- **Job:** turn with a toy dog's crankshaft and pull a rod to and fro, which nods the head once a turn.
- **Datum:** the rod's middle plane, x = 0, and the axis of a fixed 2 mm steel pin. Bosses limit the part at x −3.05 and x 10.
- **Driver:** acetal gear, 32 teeth, module 0.5, 20°, profile shift −0.35, tip radius 8.3 mm, 16 mm from the pin, at x 3.2–6. Same speed wanted, 96 rpm.
- **Rod:** 2.4 mm thick, with a round eye of 10.2 mm bore. The eye's centre must go round 2.5 mm from the pin.
- **Load:** about 5 mN m in running. A hand on the nose pushes 190 N along the rod at dead centre; elsewhere a clutch in the drive slips first, at 70 mN m on the crankshaft.
- **Surroundings:** greased, dry, indoors.
- **Number:** 100,000 a year.

Equal speed asks for 32 teeth, with a shift of +0.35 to suit the driver. The rod's large eye asks for an eccentric rather than a crank pin, and that lets the fixed pin pass straight through. Gear and eccentric are one nylon moulding, which runs against an acetal driver.

The eccentric is 10 mm across and 2.5 mm off centre. Under 190 N the rod's eye bears on it with 190 / (10 × 2.4) = 8 MPa. A shoulder, 0.3 mm from the rod, keeps it away from the teeth. Left round, the shoulder would reach 7.95 mm from the pin and foul the driver, whose tips come within 7.7 mm. So I trim it to a radius of 7.5 mm, inside the roots of the gear's own teeth.

The teeth are 2.6 mm wide. The clutch spares them the 190 × 2.5 = 475 mN m that a hand could otherwise put on them. At 70 mN m they carry 70 / 8 = 9 N, which with a form factor of 0.4 gives 9 / (2.6 × 0.5 × 0.4) = 17 MPa at their roots, and nylon bears that. A recess thins the wheel, and two 3.2 mm holes core the thick side of the eccentric, so that it doesn't sink as it cools. The 2.1 mm bore runs from end to end.

The model, in build123d:

```python
"""Nod gear. With the eccentric that rocks the head. The rod's shoulder stays within the roots of the teeth, clear of the driver.
The pin's axis is z here: what the brief gives as x is z in this program."""

import math
from build123d import *

DRAFT = 1
GAP = 0.3  # between links
MODULE, PRESSURE, BACKLASH, SHIFT = 0.5, 20, 0.05, 0.35
OUTPUT_TEETH = 32
GEAR_BORE = 2.1


def toward(start, distance, angle):
    return start[0] + distance * math.cos(math.radians(angle)), start[1] + distance * math.sin(math.radians(angle))


NOD_X = (-3, 9.6)
NOD_WHEEL_X = (3.3, 5.9)
NOD_THROW, ECCENTRIC_D, ROD_T = 2.5, 10, 2.4  # the head nods 6.7 degrees each way


def peg(at, d, start, end, draft=0):
    """A round post or hole along z, d across at start and narrowing by the draft toward end."""
    plane, length = Plane((*at, start), x_dir=(1, 0, 0), z_dir=(0, 0, 1 if end > start else -1)), abs(end - start)
    if not draft:
        return Solid.make_cylinder(d / 2, length, plane)
    return Solid.make_cone(d / 2, d / 2 - length * math.tan(math.radians(draft)), length, plane)


def drawn(shape, start, end, draft=DRAFT):
    """The flat shape drawn along z, full size at start and narrowing by the draft toward end."""
    solid = Solid.extrude(shape.face().moved(Pos(0, 0, start)), (0, 0, end - start))
    if not draft:
        return solid
    sides = [face for face in solid.faces() if abs(face.normal_at().Z) < 0.5]
    return solid.draft(sides, Plane((0, 0, start), z_dir=(0, 0, 1 if end > start else -1)), draft)


def involute(count, shift, addendum=0.95):
    """The outline of a spur gear, with a tooth on its x axis."""
    pitch, lean = MODULE * count / 2, math.radians(PRESSURE)
    base, root, tip = pitch * math.cos(lean), pitch - MODULE * (addendum + 0.3 - shift), pitch + MODULE * (addendum + shift)

    def half(radius):
        slope = math.acos(min(base / radius, 1))
        at_pitch = (math.pi / 2 + 2 * shift * math.tan(lean)) / count - BACKLASH / (2 * pitch)
        return math.degrees(at_pitch + math.tan(lean) - lean - math.tan(slope) + slope)

    foot = max(base, root)
    with BuildSketch() as gear:
        with BuildLine():
            for k in range(count):
                at = lambda radius, way, tooth=k: toward((0, 0), radius, 360 * tooth / count + way * half(radius))
                for way in (-1, 1):
                    ThreePointArc(at(foot, way), at((foot + tip) / 2, way), at(tip, way))
                    if foot > root:
                        Line(at(root, way), at(foot, way))
                Line(at(tip, -1), at(tip, 1))
                Line(at(root, 1), at(root, -1, k + 1))
        make_face()
    return gear.sketch


def gear_bore(start, end):
    """Straight for the last 8, and drafted from there toward start."""
    return [peg((0, 0), GEAR_BORE, end - 8, end), peg((0, 0), GEAR_BORE, end - 8, start, -0.6)]


def web(hub, face, depth):
    """The recess that thins a wheel between its hub and its rim."""
    return peg((0, 0), 12.4, face, face - depth, 5) - peg((0, 0), hub, face, face - depth, -5)


shoulder = ROD_T / 2 + GAP
within_roots = peg((0, 0), ECCENTRIC_D + 2 * NOD_THROW + 0.05, *NOD_X)
with BuildPart() as gear:
    add(drawn(involute(OUTPUT_TEETH, SHIFT), *NOD_WHEEL_X, 0))
    add([peg((0, 0), 4.4, NOD_WHEEL_X[1], NOD_X[1], DRAFT), peg((NOD_THROW, 0), ECCENTRIC_D + 0.9, shoulder, NOD_WHEEL_X[0]) & within_roots,
         peg((NOD_THROW, 0), ECCENTRIC_D, shoulder, NOD_X[0])])
    add([*gear_bore(*NOD_X), web(4.4, NOD_WHEEL_X[1], 1.3), *(peg((3.9, y), 3.2, NOD_X[0], NOD_WHEEL_X[0], DRAFT) for y in (-2.1, 2.1))],
        mode=Mode.SUBTRACT)

result = gear.part
```
